On each side of a robot's slide-in mop plate, a sprung latch lies in an open box; this piece closes the box and also hangs the plate on a rail. Heights are from the floor and y from the robot's middle: the clear polycarbonate box is 25 mm long, spans y = 117 to 138 and ends at z = 12.3, with 1.2 mm pegs on its inner wall at y = 117.75, 5 to either side of its middle, while the latch below reaches z = 12. The rail's edge is at y = 116.7 and its top at z = 12, the tank passes above at z = 15, the plate with a wet cloth pulls with about 2 N when the robot is lifted, and two a robot make 1,000,000 a year.

The cap is a flat plate, 1.7 thick from z = 12.3 to 14, which leaves 0.3 over the latch and 1 under the tank. I mould it in polycarbonate like the box, so the two can be welded. Two 1.35 holes drop over the pegs and place it for that.

Toward the rail it runs on to y = 113 as a lip and overlaps the rail by 3.7. If one cap took the whole 2 N at the lip's tip, the root would see 2 × 4/6.7, about 1.2 N/mm², so it needs no rib.

The plate slides in lengthwise, so the lip's corners are cut back and its ends are bevelled by 0.65 underneath, to ride up on the rail. Both ends are alike, and the same cap fits left and right when turned round. The middle has a 12 × 10.5 window.

The part in CadQuery (millimetres):

```python
"""Latch cap. Shuts a mop latch in; its inner lip hangs the plate on the rail."""

import cadquery as cq

SIDES = (1, -1)
MOP_RIM_Z = 14
BOX_X, BOX_Y, BOX_Z, BOX_WALL = (-104, -79), (117, 138), 12.3, 1.5
CAP_PEGS = [(way * 5, BOX_Y[0] + BOX_WALL / 2) for way in SIDES]

half = (BOX_X[1] - BOX_X[0]) / 2
thick = MOP_RIM_Z - BOX_Z
base = cq.Workplane("XY", origin=(0, 0, BOX_Z))

plate = (
    base.polyline([
        (-half, BOX_Y[0] - 1),
        (3 - half, BOX_Y[0] - 4),
        (half - 3, BOX_Y[0] - 4),
        (half, BOX_Y[0] - 1),
        (half, BOX_Y[1]),
        (-half, BOX_Y[1]),
    ])
    .close()
    .extrude(thick)
    .edges("|Z and >Y")
    .fillet(1)
)

y0, y1 = BOX_Y[0] + 7, BOX_Y[1] - 3.5
window = base.center(0, (y0 + y1) / 2).rect(12, y1 - y0).extrude(thick).edges("|Z").fillet(1)
pegs = base.pushPoints(CAP_PEGS).circle(1.35 / 2).extrude(thick)
result = plate.cut(window).cut(pegs)

for way in SIDES:  # the lip's ends are bevelled to ride up on the rail
    bevel = (
        cq.Workplane("XZ", origin=(0, BOX_Y[0] - 0.1, 0))
        .polyline([
            (way * (half - 5.5), BOX_Z),
            (way * half, BOX_Z),
            (way * half, BOX_Z + 0.65),
            (way * (half - 3), BOX_Z + 0.65),
        ])
        .close()
        .extrude(4.9)
    )
    result = result.cut(bevel)
```
